Design the support for the rubber buffer that ends the upward swing of a shear's cutting arm; it also anchors one end of a tie bar from the machine's down stop, which can pull on it lengthwise with up to about 12 kN. The datum is the lower outer edge of the bed, a tube 120 mm wide, above which a blade seat projects 43 mm with its underside 41 mm up. The buffer has an M10 stud 28 mm long, 80 mm out and 49 mm down; the 15 × 50 mm tie lies 28 to 43 mm out and 44 to 94 mm down; a sheet cover lies 119 mm out with M6 screws 37 and 87 mm down; and beyond 43 mm out nothing may rise above the datum, because the blade swings down there, on any of the 200 machines built a year.

Both loads act below and outside the bed, so the lug wraps round the bed's lower corner. It has 80 mm of weld length under the tube, 41 mm up its flank and 43 mm under the blade seat. It is one flat piece, laser-cut from 20 mm S235 plate, then drilled and tapped.

If the lug took the whole pull of the tie, 12 kN × 69 mm on the 123 × 20 mm section at the bed's underside would give about 100 MPa. The lower edge slopes from the bed down to the ear, which puts material behind the tie and leaves out the unused corner.

Outside the seat the top edge drops to 24 mm below the datum and so stays clear of the blade. The 20 mm thickness gives the buffer's M10 stud a thread two diameters long, and takes the cover's two M6 threads in its outer edge.

The model, in CadQuery:

```python
"""Stop lug.

Origin: the bed's inner side at the table's height, x outward and z up.
The brief's datum, the bed's lower outer edge, lies at x = 120, z = -86.
The buffer and the tie are on the face at y = 20.
"""

import cadquery as cq

PITCH = {5: 0.8, 6: 1, 8: 1.25, 10: 1.5, 12: 1.75, 16: 2, 20: 2.5}  # ISO 261 coarse
TABLE_H = 760
CUT_X = 825  # the lower blade's edge
TOP_T = 6  # faced level with the blade seat after welding
UNDER_TOP = TABLE_H - TOP_T
BED_W = 120
BED_H = 80
BED_X = 660
BED_Z = UNDER_TOP - BED_H
SEAT_W = 43
SEAT_H = 45
END_T, END_H = 20, 210
END_HEAD = ((0, -END_H), (0, 0), (BED_W, 0), (BED_W, -SEAT_H), (BED_W + SEAT_W, -SEAT_H), (BED_W + SEAT_W, -95))
COVER_X = 899
COVER_T = 2
COVER_Z = 563
COVER_SCREW_ZS = (587, 637)
LUG_BOTTOM = COVER_Z + 3 * COVER_T - TABLE_H  # the stops' plates close the cover's ends down to its floor
BUFFER_EAR = ((178, -110), (COVER_X - BED_X, -110), (COVER_X - BED_X, LUG_BOTTOM), (155, LUG_BOTTOM))
LUG_BELLY = ((40, -105), (40, BED_Z - TABLE_H))
PIVOT_Z = 825
HUB_T = 70
STOPS_X = CUT_X + HUB_T / 2
BUFFER_Z = -200

BUFFER_HOLE = (STOPS_X - BED_X, 0, PIVOT_Z + BUFFER_Z - TABLE_H)


def blind_hole(at, d, depth):
    """A hole that ends in the point of a 118 degree drill."""
    return (
        cq.Workplane("XY", origin=at)
        .polyline([(0, 0), (0, d / 2), (-depth, d / 2), (-depth - 0.3 * d, 0)])
        .close()
        .revolve(360, (0, 0, 0), (1, 0, 0))
    )


def tap_drill(m):
    return round(m - PITCH[m], 1)


def tapped(at, m, depth):
    """A blind thread, drilled three pitches deeper."""
    thread = cq.Workplane("YZ", origin=at).circle(m / 2).extrude(-depth)
    return thread.union(blind_hole(at, tap_drill(m), depth + 3 * PITCH[m]))


result = (
    cq.Workplane("XZ")
    .polyline([(BED_W, BED_Z - TABLE_H), *END_HEAD[3:], *BUFFER_EAR, *LUG_BELLY])
    .close()
    .extrude(-END_T)
    .cut(cq.Workplane("XZ", origin=BUFFER_HOLE).circle(10 / 2).extrude(-END_T))
)
for z in COVER_SCREW_ZS:
    result = result.cut(tapped((COVER_X - BED_X, END_T / 2, z - TABLE_H), 6, 10))
```
